Printed front for a toy robot. It arrives flat, and a child shapes it and sticks it on.

- Heights are from the body's lower edge; y is measured from the body's middle, front negative.
- Head: two upright plates, inner faces 19.4 each side of the centreline, front edges at y −31.5. It sticks to these inner faces on adhesive dots 10 in diameter and 1 thick.
- Bottom: a floor plate with its top at height 9 and front edge at y −50, between side walls 57.5 apart. Two more such dots hold it there, centred at y −40, 16 each side of the middle.
- A deck crosses behind, front edge y −32, top at 49, with foam to height 50 near the uprights.
- Top edge no higher than 75. Behind the head, stay in front of y −13.
- It carries no load. 20,000 a year.

A child must be able to fold it, so it is card, 0.3 mm thick, cut in one stroke on a steel-rule die.

One flat panel leans back 17° from the floor plate to a top edge at height 66.5, which passes in front of the deck. It is 56 wide between the walls, with 0.75 free on each side, and narrows over the top 20 mm so that its flaps go between the uprights.

Two flaps, 17 by 14.5, fold back from the head. Over the flaps it measures 36.8: the 38.8 between the uprights less two dots. Since the panel leans, a square flap would dip to about 47.6 at its rear, into the deck. Its lower edge is therefore cut away by up to 4 mm toward the back and stays above 51.

At the bottom the card rolls under with a 2 mm radius, and a foot 13 long runs back over the floor plate. That gives the 10 mm dots full contact. Three folds in all, each made by hand.

CAD program (build123d, mm):

```python
"""Face. Its top edge lies on the x axis and its front toward +z; the print is left off."""

import math
from build123d import *

PLY = 3
BOTTOM_Z = 6
RING_L = 10
GEARBOX_W = 18.8
CARD, FOLD_R = 0.3, 0.3
FACE_Z = 66.5
FACE_LEAN = 17                      # from upright; the card springs up to 1 mm off this plane when it is stuck on
FACE_W, HEAD_H = 56, 20
FLAP_L, FLAP_H = 17, 14.5
FLAP_TAPER = 4                      # keeps the flap's lower edge off the top plate
FOOT_R = 2                          # the card rolls under at its lower edge
FOOT_L = 13                         # folded back onto the bottom plate
DOT_T = 1
SUPPORT_X = GEARBOX_W / 2 + RING_L
HEAD_W = 2 * (SUPPORT_X - DOT_T)
NECK_W = HEAD_W - 2 * (FOLD_R + CARD)
FOOT_ANGLE = 90 + FACE_LEAN
PANEL_L = (FACE_Z - BOTTOM_Z - PLY - DOT_T - CARD - FOOT_R * (1 + math.sin(math.radians(FACE_LEAN)))) / math.cos(math.radians(FACE_LEAN))


def fold_section(radius, angle, length):
    """Section of card that comes along x to the origin, folds down round that inside radius and runs on for length."""
    with BuildSketch() as section:
        with Locations((0, -radius)):
            Circle(radius + CARD)
            Circle(radius, mode=Mode.SUBTRACT)
            Polygon((0, 0), *[Vector(0, 2 * (radius + CARD)).rotate(Axis.Z, -angle * k / 2) for k in (2, 1, 0)], align=None, mode=Mode.INTERSECT)
        with Locations(Pos(0, -radius) * Rot(0, 0, -angle) * Pos(0, radius)):
            Rectangle(length, CARD, align=(Align.MIN, Align.MIN))
    return section.sketch


def face_flap():
    """The right flap, folded back square from the side of the head."""
    tip = -FOLD_R - FLAP_L
    with BuildPart() as flap:
        with BuildSketch(Plane.XZ):
            with Locations((NECK_W / 2, 0)):
                add(fold_section(FOLD_R, 90, FLAP_L))
        extrude(amount=FLAP_H)
        with BuildSketch(Plane.YZ):
            Polygon((-FLAP_H, -FOLD_R), (-FLAP_H, tip), (FLAP_TAPER - FLAP_H, tip), align=None)
        extrude(amount=HEAD_W, mode=Mode.SUBTRACT)
    return flap.part


with BuildPart() as face:
    with BuildSketch():
        Rectangle(NECK_W, HEAD_H, align=(Align.CENTER, Align.MAX))
        with Locations((0, -HEAD_H)):
            Rectangle(FACE_W, PANEL_L - HEAD_H, align=(Align.CENTER, Align.MAX))
    extrude(amount=CARD)
    with BuildSketch(Plane(origin=(0, -PANEL_L, 0), x_dir=(0, -1, 0), z_dir=(-1, 0, 0))):
        add(fold_section(FOOT_R, FOOT_ANGLE, FOOT_L))
    extrude(amount=FACE_W / 2, both=True)
    mirror(add(face_flap()), about=Plane.YZ)

result = face.part
```
